This box holds the electronics that read a robot's six joint sensors. It hangs on the flat side wall of a sheet-steel housing, over a round opening of 84 mm through which six sensor cables enter. Four M5 press nuts in the wall, on a 96 mm square about the opening, take its screws. The box hangs turned by 25°, and 95.6 mm below the opening's centre the wall runs into a bend of 3.5 mm radius. Its open side is closed by a flat lid that carries the circuit board, 112 mm square, about 7 mm behind the lid.

One side wall takes two sockets. The data socket needs a 22 mm hole and four M3 threads on a 24 mm square; the gauge socket screws into M12 × 1.5. They reach 12 and 10 mm inwards. The cables need some 60 mm of depth to turn and plug in. Hosing down and weld spatter are normal, and people will lean on it. Annual need: 400.

Threads, thick and thin walls and a stiff sealing rim in one piece suit a casting, and 400 a year suits sand. I choose A356 with 5 mm walls and 1° of draft.

The box is 152 mm square at the rim. That leaves room for a boss in each corner with an M5 thread for the lid, and the board passes between the bosses. At 84 mm deep it gives about 70 mm between board and floor for the cables.

The socket wall is thickened to about 10 mm, so that the M12 × 1.5 thread gets six turns. Its outer face is milled flat for the socket's flange. The raised pad for this face runs up to the rim, with 1° of draft on its face and sides, and leaves 2 mm to mill at its foot and 3.4 mm at the rim. A pad that stopped 12 mm short of the rim and stood 2 mm proud of it would lock the pattern in the sand.

The floor has an 84 mm hole to match the housing, and four 5.5 mm holes on a 96 mm square for screws from inside. Floor and rim are both milled, because they close on liquid sealant. With a sharp edge the floor would not lie flat on the housing: its lowest corner would reach 97.5 mm below the opening's centre, 1.9 mm into the bend, which would hold it 0.5 mm off the wall. So the floor's outer edge has a 3 mm chamfer, milled with the floor. The corner then ends 94.5 mm below the centre, 1.1 mm clear of the bend. Powder coating finishes it.

The part in build123d (millimetres):

```python
"""Converter box. z = 0 is the floor's face on the housing, the lid closes the rim at z = 84, and the socket wall faces -x. With power set to True, the same casting is cut for a motor connector instead."""

import math
from collections import namedtuple
from build123d import *

STOCK, DRAFT, LEAD_IN = 3, 2, 0.5  # machining stock and draft of castings, chamfer of seats
REAM_SHORT = 0.6  # a reamer stops so far above the drill's cone
PITCH = {3: 0.5, 4: 0.7, 5: 0.8, 6: 1, 8: 1.25, 10: 1.5, 12: 1.75, 16: 2, 20: 2.5}
TAP_DRILL = {3: 2.5, 4: 3.3, 5: 4.2, 6: 5, 8: 6.8, 10: 8.5, 12: 10.2, 16: 14, 20: 17.5}
CLEAR = {3: 3.4, 4: 4.5, 5: 5.5, 6: 6.6, 8: 9, 10: 11, 12: 13.5, 16: 18, 20: 22}
BOX_W = 152
BOX_H = 84
BOX_WALL = 5
BOX_HOLE_D = 84
FLOOR_CHAMFER = 3  # keeps the floor's lowest corner out of the bend in the housing's wall
O_RING_LEAD = (3, 20)  # length and angle of the cone that leads it into its bore
X, Y, Z = Vector(1, 0, 0), Vector(0, 1, 0), Vector(0, 0, 1)


def facing(origin, normal, x_dir=None):
    """A plane whose x lies along the piece's x, or along its y if it faces along x."""
    return Plane(origin, x_dir or (Y if abs(normal.X) > 0.01 else X), normal)


def grid(w, h, about=(0, 0)):
    return sorted({(about[0] + i * w / 2, about[1] + j * h / 2) for i in (-1, 1) for j in (-1, 1)})


def outline(corners, on=Plane.XY):
    """A face through corners (x, y) or (x, y, radius)."""
    runs = []
    for before, corner, after in zip([corners[-1], *corners], corners, [*corners[1:], corners[0]]):
        p = Vector(corner[:2])
        if len(corner) == 2:
            runs.append((p,))
            continue
        u, v = (Vector(before[:2]) - p).normalized(), (Vector(after[:2]) - p).normalized()
        half, r = math.acos(u.dot(v)) / 2, corner[2]
        runs.append((p + u * (r / math.tan(half)), p + (u + v).normalized() * (r / math.sin(half) - r), p + v * (r / math.tan(half))))
    edges = []
    for run, following in zip(runs, [*runs[1:], runs[0]]):
        edges += [Edge.make_three_point_arc(*run)] if len(run) == 3 else []
        edges += [Edge.make_line(run[-1], following[0])] if (run[-1] - following[0]).length > 1e-6 else []
    return face_of(edges, on)


def face_of(edges, on=Plane.XY):
    face = Face(Wire(edges))
    return on * (face if face.normal_at().Z > 0 else -face)


def rectangle(w, h, r=0, on=Plane.XY, at=(0, 0)):
    return outline([(at[0] + i * w / 2, at[1] + j * h / 2, r)[:3 if r else 2] for i, j in ((-1, -1), (1, -1), (1, 1), (-1, 1))], on)


def pad(face, height, edge=0, draft=DRAFT, mode=Mode.ADD):
    """A cast boss: drafted, with its top edge rounded."""
    way = face.normal_at()
    solid = Solid.extrude(face, way * height)
    if draft:
        solid = solid.draft([f for f in solid.faces() if abs(f.normal_at().dot(way)) < 0.01], Plane(face.center(), z_dir=way), draft)
    add(solid.fillet(edge, solid.faces().sort_by(Axis((0, 0, 0), way))[-1].edges()) if edge else solid, mode=mode)


CENTRE = ((0, 0),)
Faced = namedtuple("Faced", "on d inner height spots", defaults=(0, STOCK + 1, CENTRE))  # a round or ring-shaped face
Flat = namedtuple("Flat", "on w h r height spots", defaults=(8, STOCK + 1, CENTRE))  # an oblong face, pocket or keyway
Bore = namedtuple("Bore", "on d depth cored fit lead_in spots", defaults=(0, True, True, CENTRE))  # cored: the hole that is there before
Tapped = namedtuple("Tapped", "on spots d depth through fine", defaults=(0, 0))  # through: how far the core drill runs if it breaks out; fine: a fine pitch
Drilled = namedtuple("Drilled", "on spots d depth reamed", defaults=(False,))
Mouth = namedtuple("Mouth", "on d spots", defaults=(CENTRE,))  # the lead-in of a bore for an O-ring
Sunk = namedtuple("Sunk", "on spots d depth above", defaults=(0,))  # counterbores and spot faces


def core_depth(hole):
    return hole.through or hole.depth + 2 * PITCH[hole.d]


def core_d(hole):
    return hole.d - hole.fine if hole.fine else TAP_DRILL[hole.d]


def pilot_d(hole):
    return hole.d - (0.2 if hole.d < 13 else 0.5) * hole.reamed


def cutter(f):
    """The room that one feature takes, round the origin."""
    if isinstance(f, Flat):
        return Solid.extrude(rectangle(f.w, f.h, f.r), Z * f.height)
    r, point = f.d / 2, math.tan(math.radians(20))
    if isinstance(f, Faced):
        half = [(f.inner / 2, 0), (r, 0), (r, f.height), (f.inner / 2, f.height)]
    elif isinstance(f, Bore):
        half = [(0, 0), (0, -f.depth), (r, -f.depth), *([(r, -LEAD_IN), (r + LEAD_IN, 0)] if f.fit and f.lead_in else [(r, 0)])]
    elif isinstance(f, Mouth):
        deep, slope = O_RING_LEAD
        half = [(0, 0), (0, -deep), (r, -deep), (r + deep * math.tan(math.radians(slope)), 0)]
    elif isinstance(f, Tapped):
        core, deep = core_d(f) / 2, core_depth(f)
        half = [(0, 0), *([(0, -deep - core * point), (core, -deep), (core, -f.depth)] if deep > f.depth else [(0, -deep)]), (r, -f.depth), (r, 0)]
    elif isinstance(f, Drilled) and f.reamed:
        pilot, deep = pilot_d(f) / 2, f.depth + REAM_SHORT
        half = [(0, 0), (0, -deep - pilot * point), (pilot, -deep), (pilot, -f.depth), (r, -f.depth), (r, 0)]
    elif isinstance(f, Drilled):
        half = [(0, 0), (0, -f.depth - r * point), (r, -f.depth), (r, 0)]
    else:
        half = [(0, f.above), (0, -f.depth), (r, -f.depth), (r, f.above)]
    return Solid.revolve(outline(half, Plane.XZ), 360, Axis.Z)


def machine(features):
    if features:
        add([f.on.location * Pos(*spot) * cutter(f) for f in features for spot in f.spots], mode=Mode.SUBTRACT)


def turned_over(plane, offset=0):
    return Plane(plane.origin + plane.z_dir * offset, plane.x_dir, -plane.z_dir)


BOX_SCREWS = grid(96, 96)
LID_SCREWS = grid(BOX_W - 18, BOX_W - 18)
SOCKET_SEAT = facing((-BOX_W / 2, 0, 46), -X)
DATA_SOCKET_AT, GAUGE_SOCKET_AT = (42, 0), (42, 26)
DATA_SOCKET_SCREWS, POWER_SOCKET_SCREWS = grid(24, 24, DATA_SOCKET_AT), grid(103, 32)  # M23 flange; heavy-duty size 16B


def box_skin():
    with BuildPart() as skin:
        pad(rectangle(BOX_W, BOX_W, 6, turned_over(Plane.XY, BOX_H + 2)), BOX_H + 4, draft=1)
        pad(rectangle(20, 126, 6, turned_over(Plane.XY, BOX_H + 2), (6.6 - BOX_W / 2, 0)), BOX_H - 8, draft=1)  # for the sockets; it leaves the sand with the box
    return skin.part


def box_room():
    with BuildPart() as room:
        wall, boss, socket = BOX_W / 2 - BOX_WALL + 0.5, BOX_W / 2 - 16, BOX_W / 2 - 9
        half = [(wall, boss, 3), (boss, boss, 6), (boss, wall, 3), (-boss, wall, 3), (-boss, boss, 3), (-socket, boss, 3)]
        pad(outline(half + [(x, -y, r) for x, y, r in reversed(half)], turned_over(Plane.XY, BOX_H + 30)), BOX_H + 30 - BOX_WALL, draft=1)
    return room.part


def box_cuts(power):
    top, floor = Plane.XY.offset(BOX_H), turned_over(Plane.XY)
    sockets = [Flat(SOCKET_SEAT.offset(-12), 86, 34, 8, 12)] if power else [Sunk(SOCKET_SEAT, [DATA_SOCKET_AT], 22, 12), Tapped(SOCKET_SEAT, [GAUGE_SOCKET_AT], 12, 14, 14, 1.5)]
    return [Flat(floor, BOX_W + 8, BOX_W + 8, height=3), Bore(floor, BOX_HOLE_D, BOX_WALL + 1, fit=False), Drilled(floor, BOX_SCREWS, CLEAR[5], BOX_WALL + 1),
            Flat(top, BOX_W + 8, BOX_W + 8, height=3), Tapped(top, LID_SCREWS, 5, 11),
            Flat(SOCKET_SEAT, 134, 80), *sockets, Tapped(SOCKET_SEAT, POWER_SOCKET_SCREWS if power else DATA_SOCKET_SCREWS, 4 if power else 3, 12, 12)]


power = False

with BuildPart() as box:
    add(box_skin())
    add(box_room(), mode=Mode.SUBTRACT)
    machine(box_cuts(power))
    chamfer(box.faces().sort_by(Axis.Z)[0].outer_wire().edges(), FLOOR_CHAMFER)

result = box.part
```
